A robot's steered wheel hangs on a small ball bearing. This bush links the wheel's foot plate to the bearing's inner ring, and a kingpin screws into it from below.

Heights are from the top of the inner ring, which has a 5 mm bore and is 7.6 mm outside. The foot plate, of 6061-T6 aluminium, lies from 2.5 to 8.5 mm and has a 7.5 mm reamed hole in an eye 16 mm outside. Below it the bush passes through a fixed 11 mm hole and must not touch it. The kingpin has a 5 mm pilot that reaches up to 3 mm, then an M4 × 0.7 thread that ends at 9.5 mm.

At worst the kingpin pulls down with 300 N, while the bearing pushes sideways with 460 N, 2 mm below the datum. When the robot is lifted, the wheel and its suspension, under 1 kg, pull the foot plate down. Above the foot plate there is room for 16 mm diameter and 4 mm height. Indoor use; 600 a year.

The pull is downwards, so it should not rest on a press fit alone. A 14 mm collar, 3 mm high, sits on top of the foot plate and takes the 300 N directly. The 7.52 mm body is pressed into the plate's 7.5 mm hole; it keeps the axis true and, when the robot is lifted, holds the plate up against 10 N.

That press is only 0.02 mm tight. A 7.54 mm body, 0.04 mm tight, would put about 126 MPa on the seat and 2 × 126 / (1 − (4 / 7.5)²) = 352 MPa on the wall of the M4 bore, while half-hard C360 yields at about 310 MPa. At 7.52 mm the stress is half that, 176 MPa, and at a friction of 0.1 the press still holds about 900 N. A hole reamed to H7 may measure up to 7.515 mm, so the body is held between 7.52 and 7.53 mm: the press is then 0.005 to 0.03 mm, which holds at least 200 N and puts at most 264 MPa on that wall.

The body reaches down 8.5 mm to the inner ring. It is slimmer than the ring, so it clamps that ring alone, and it clears the 11 mm hole by 1.7 mm all round.

Inside, a 5 mm bore 3.3 mm deep centres the kingpin's pilot, and the M4 thread runs on to the top. Seat, pilot and thread are turned in one chucking, so they share one axis. C360 brass cuts cleanly at this size.

The side load bends the body where it leaves the plate: 460 × 4.5 = 2,070 N mm over 34 mm³, or 61 MPa, without counting the pin inside.

The model, in FreeCAD:

```python
"""Kingpin bush."""

import FreeCAD as App
import Part
from FreeCAD import Vector

LEAD_IN = 0.3
PRESS = 0.02
PLATE_Z, PLATE_T = 50, 3  # the robot's lowest plate, not the foot plate; names in _Z and _TOP are heights from the floor
BEAM_Z = PLATE_Z + PLATE_T
BEAM_T = 7
BEAM_TOP = BEAM_Z + BEAM_T
PIVOT_SEAT_DEPTH = 5
LOWER_BEARING_TOP = BEAM_Z + PIVOT_SEAT_DEPTH
FOOT_Z = BEAM_TOP + 0.5
FOOT_T = 6
FOOT_TOP = FOOT_Z + FOOT_T
PILOT_DEPTH = 3.3
BOSS_D = 7.5
BUSH_COLLAR, BUSH_L, BUSH_SEAT = (14, 3), FOOT_TOP - LOWER_BEARING_TOP, BOSS_D + PRESS  # the seat is turned to +0.01, -0
KINGPIN_BUSH_OUTSIDE = [(BUSH_SEAT / 2 - LEAD_IN, 0), (BUSH_SEAT / 2, LEAD_IN), (BUSH_SEAT / 2, BUSH_L), (BUSH_COLLAR[0] / 2, BUSH_L), (BUSH_COLLAR[0] / 2, BUSH_L + BUSH_COLLAR[1] - LEAD_IN), (BUSH_COLLAR[0] / 2 - LEAD_IN, BUSH_L + BUSH_COLLAR[1])]
KINGPIN_BUSH_INSIDE = [(2.5 + LEAD_IN, 0), (2.5, LEAD_IN), (2.5, PILOT_DEPTH), (2, PILOT_DEPTH), (2, BUSH_L + BUSH_COLLAR[1])]


def half_section(outside, inside):
    """The section of a turned piece, from (radius, z) along its outside and its bore."""
    points = [Vector(r, 0, z) for r, z in outside + inside[::-1]]
    return Part.Face(Part.makePolygon(points + points[:1]))


bush = half_section(KINGPIN_BUSH_OUTSIDE, KINGPIN_BUSH_INSIDE).revolve(Vector(0, 0, 0), Vector(0, 0, 1), 360)

result = bush
Part.show(result)
```
